In the oil strut that stops a balancer's arm from jumping, a 30 mm ram slides in a tube, its top moving between 42 and 150 mm above the tube's lower end, and a sudden jump makes 440 bar. The tube screws from below into a reservoir with a 46 mm bore above an M50 × 1.5 thread, 17 mm long, that starts 123 mm up; an 8 mm lock ring on the same thread sits under it, and a 42 × 2.5 mm O-ring seals the joint. It must house a ram seal 30 × 40 × 7 mm with a 1.5 mm back-up ring, a bush 30 × 34 × 15 mm, a wiper 30 × 40 × 5 mm, and above the ram a loose 10 mm ball under an M16 × 1.5 valve seat, 16 mm long; 60 a year.

Pressure decides this piece, so it is turned from solid C45 bar, with no weld. The outside is 50 mm, the thread's own size, and the ram room 30.5 mm.

The weakest ring is at the seal groove, where the bore opens to 40 mm and 5 mm of wall is left. There 44 MPa gives 44 × (25² + 20²)/(25² − 20²) = 200 MPa.

Wiper, bush and seal follow each other from the lower end. The bush lies outside the seal, and the back-up ring covers the gap on the low-pressure side. The ram room ends at 154 mm, 4 mm above the ram's highest point.

Over it lies the ball's chamber. Two 3.5 mm ports, set on a 10.5 mm circle, stay open beside the resting ball. The threaded length of 29 mm has room for both reservoir and lock ring, and a 45.94 mm spigot above it carries the O-ring.

The model, in build123d:

```python
"""Pressure tube, upright as in use; z = 0 lies 262 mm above its lower end, on the axis that the strut hangs from."""

import math
from collections import namedtuple
from build123d import *

Thread = namedtuple("Thread", "d pitch core clear", defaults=[None])  # major diameter, pitch, tap drill, clearance hole
M16X15 = Thread(16, 1.5, 14.5)
M50X15 = Thread(50, 1.5, 48.5)
BREAK = 0.5
LEAD = 1
SLIP = 0.03
PLAY = 0.2
Ring = namedtuple("Ring", "bore od width")
RAM_SEAL, BACK_UP_RING, RAM_WIPER = Ring(30, 40, 7), Ring(30, 40, 1.5), Ring(30, 40, 5)
RAM_BUSH = Ring(30, 34, 15)
Z = Vector(0, 0, 1)
HANGING = (Align.CENTER, Align.CENTER, Align.MAX)


def polar(radius, degrees):
    return radius * math.cos(math.radians(degrees)), radius * math.sin(math.radians(degrees))


def bolt_circle(diameter, z, first=45, count=4):
    return [(*polar(diameter / 2, first + k * 360 / count), z) for k in range(count)]


TANK_BORE = 46
BARREL_END = -262
BARREL_SHOULDER = -123
BARREL_SPIGOT, BARREL_NOSE, BARREL_NOSE_D = -98, -78, 30
O_RING_Z, O_RING_GROOVE_D, O_RING_GROOVE_W = -111, 42, 3.4
RAM_BORE, RAM_ROOM_TOP, RAM_SEAL_Z, RAM_SEAL_GROOVE = 30.5, -108, -239, RAM_SEAL.width + BACK_UP_RING.width + PLAY
BALL_FLOOR = -104.5
BALL_PORT_D = 3.5
BALL_PORTS = bolt_circle(10.5, 0, 0, 2)
VALVE_SEAT_L = 16


def spot(point, way=Z):
    """A place on a face whose outward normal is way."""
    return Location(Plane(origin=point, z_dir=way))


def facing(points, way=Z):
    return Locations(*[spot(point, way) for point in points])


def at_height(points, z):
    return [(point[0], point[1], z) for point in points]


def drilled(d, depth):
    Cylinder(d / 2, depth, align=HANGING, mode=Mode.SUBTRACT)


def half_section(*corners, rounds=()):
    """The half section of a turned piece about z, from its corners: (diameter, z) or (diameter, z, chamfer); rounds: (diameter, z, radius)."""
    with BuildSketch(Plane.XZ) as section:
        Polygon(*[(corner[0] / 2, corner[1]) for corner in corners], align=None)
        for d, z, size in (corner for corner in corners if len(corner) == 3):
            chamfer(section.vertices().sort_by_distance((d / 2, z, 0))[0], size)
        for d, z, radius in rounds:
            fillet(section.vertices().sort_by_distance((d / 2, z, 0))[0], radius)
    return section.sketch


spigot, low, high = TANK_BORE - 2 * SLIP, O_RING_Z - O_RING_GROOVE_W / 2, O_RING_Z + O_RING_GROOVE_W / 2
wiper_end, seal_end = BARREL_END + RAM_WIPER.width, RAM_SEAL_Z + RAM_SEAL_GROOVE
bush_end = wiper_end + RAM_BUSH.width
with BuildPart() as tube:
    revolve(half_section((RAM_WIPER.od, BARREL_END, BREAK), (M50X15.d, BARREL_END, LEAD), (M50X15.d, BARREL_SHOULDER, LEAD), (spigot, BARREL_SHOULDER),
                         (spigot, low), (O_RING_GROOVE_D, low), (O_RING_GROOVE_D, high), (spigot, high), (spigot, BARREL_SPIGOT, LEAD),
                         (BARREL_NOSE_D, BARREL_SPIGOT + 2 * LEAD), (BARREL_NOSE_D, BARREL_NOSE, BREAK), (0, BARREL_NOSE), (0, RAM_ROOM_TOP), (RAM_BORE, RAM_ROOM_TOP),
                         (RAM_BORE, seal_end), (RAM_SEAL.od, seal_end), (RAM_SEAL.od, RAM_SEAL_Z), (RAM_BORE, RAM_SEAL_Z), (RAM_BORE, bush_end), (RAM_BUSH.od, bush_end),
                         (RAM_BUSH.od, wiper_end, BREAK), (RAM_WIPER.od, wiper_end)), Axis.Z)
    with facing([(0, 0, BARREL_NOSE)]):
        drilled(M16X15.d, VALVE_SEAT_L + LEAD)
        drilled(M16X15.core, BARREL_NOSE - BALL_FLOOR)
    with facing(at_height(BALL_PORTS, BALL_FLOOR)):  # the resting ball leaves these open
        drilled(BALL_PORT_D, BALL_FLOOR - RAM_ROOM_TOP)

result = tube.part
```
